An ultrasonic converter has to be held on the table of a small air slide that presses it onto plastic parts with up to 240 N along its axis.

Origin: midway between two dowel holes in the table's front face. These are for 5 mm pins, 23.5 mm to either side; the left one, seen from the table, is a slot, 1 mm longer along the line of the pins. Four M5 threads, 10 mm deep, sit at ±23.5 mm across and ±16 mm up. The converter's axis is vertical, 38 mm in front of the face. Its body is 36 mm across from 35 mm below the origin to 28 mm above, where it steps out to 40 mm. It must come out for repair and go back to the same place.

A clip for a small air tube needs an M5 thread at the front, 10 mm to the left, seen from the table, and 16 mm down. You have 70 mm of width and 100 mm in front of the table. We need 1,500 a year.

The converter must be gripped all round and let go easily, so I use a block with a bore and a slit. It is milled from 6061-T6, 60 mm wide, 82 mm deep and 55 mm high; at 1,500 a year a block needs no tooling.

The 36 mm bore runs right through. The block's top lies 28 mm above the origin, so the converter's step rests on it and returns to the same height. A 2 mm slit runs from the bore to the front, and two M5 screws across it close the bore. If only 2 kN reaches the converter, friction holds 2 x 0.15 x 2,000 = 600 N against the 240 N of the press.

Four M5 screws pass on either side of the bore into the table. Their heads sit 30 mm deep in the front, so M5 x 60 screws are long enough. Two reamed holes at the back hold the dowels, which bring the whole clamp back to its place. Anodising keeps the bore from marking.

The part in CadQuery (millimetres):

```python
"""Stack clamp. The brief's origin lies at (158, 0, -100); x points forward from the table, y to the left as seen from the table, and z up."""

import math
import cadquery as cq

PITCH = {5: 0.8}
CLEAR = {5: 5.5}
LEAD = 0.5  # lead-in chamfer


def four(u0, u1, v0, v1):
    return [(u0, v0), (u1, v0), (u1, v1), (u0, v1)]


SLIDE_END = 158
CLAMP_SCREWS = four(-23.5, 23.5, -116, -84)
CLAMP_PINS = [(-23.5, -100), (23.5, -100)]
HEAD_DOWEL = 5
STACK_X, CLAMP_END, CLAMP_HALF, CLAMP_Z, CONVERTER_D = 196, 240, 30, (-127, -72), 36
PINCH_SCREWS, CLAMP_SINK = [(221, -100), (233, -100)], 30
TUBE_CLIP = (10, -116)
SLIT = 2
HEIGHT = CLAMP_Z[1] - CLAMP_Z[0]


def blind_hole(d, depth, drill, drill_depth):
    """A reamed or tapped hole along +X from the origin, with the drill that starts it."""
    point = drill / 2 * math.tan(math.radians(20))
    return (
        cq.Workplane("XY")
        .polyline([
            (0, 0), (0, d / 2), (depth, d / 2), (depth, drill / 2),
            (drill_depth, drill / 2), (drill_depth + point, 0),
        ])
        .close()
        .revolve(360, (0, 0), (1, 0))
    )


# Block with the converter bore
part = (
    cq.Workplane("XY", origin=(SLIDE_END, 0, CLAMP_Z[0]))
    .box(CLAMP_END - SLIDE_END, 2 * CLAMP_HALF, HEIGHT, centered=(False, True, False))
    .copyWorkplane(cq.Workplane("XY", origin=(STACK_X, 0, CLAMP_Z[1])))
    .hole(CONVERTER_D)
    .faces(">Z").edges("%CIRCLE").chamfer(LEAD)
)

# Clamp screws, sunk from the front
part = (
    part.copyWorkplane(cq.Workplane("YZ", origin=(CLAMP_END, 0, 0)))
    .pushPoints(CLAMP_SCREWS)
    .cboreHole(CLEAR[5], 9.5, CLAMP_SINK)
)

# Pinch screws: tapped on one side of the slit, clear on the other
part = (
    part.copyWorkplane(cq.Workplane("XZ", origin=(0, -CLAMP_HALF, 0)))
    .pushPoints(PINCH_SCREWS)
    .hole(5, CLAMP_HALF)
    .copyWorkplane(cq.Workplane("XZ"))
    .pushPoints(PINCH_SCREWS)
    .hole(CLEAR[5], CLAMP_HALF)
)

# Dowel pins in the back
pin_hole = blind_hole(HEAD_DOWEL, 7, HEAD_DOWEL - 0.2, 8)
for y, z in CLAMP_PINS:
    part = part.cut(pin_hole.translate((SLIDE_END, y, z)))

# Tapped hole for the tube clip in the front
clip_hole = blind_hole(5, 9, 5 - PITCH[5], 9 + 2 * PITCH[5]).rotate((0, 0, 0), (0, 0, 1), 180)
part = part.cut(clip_hole.translate((CLAMP_END, *TUBE_CLIP)))

# Slit from the bore to the front
slit = cq.Workplane("XY", origin=(STACK_X, 0, CLAMP_Z[0])).box(
    CLAMP_END - STACK_X, SLIT, HEIGHT, centered=(False, True, False)
)

result = part.cut(slit)
```
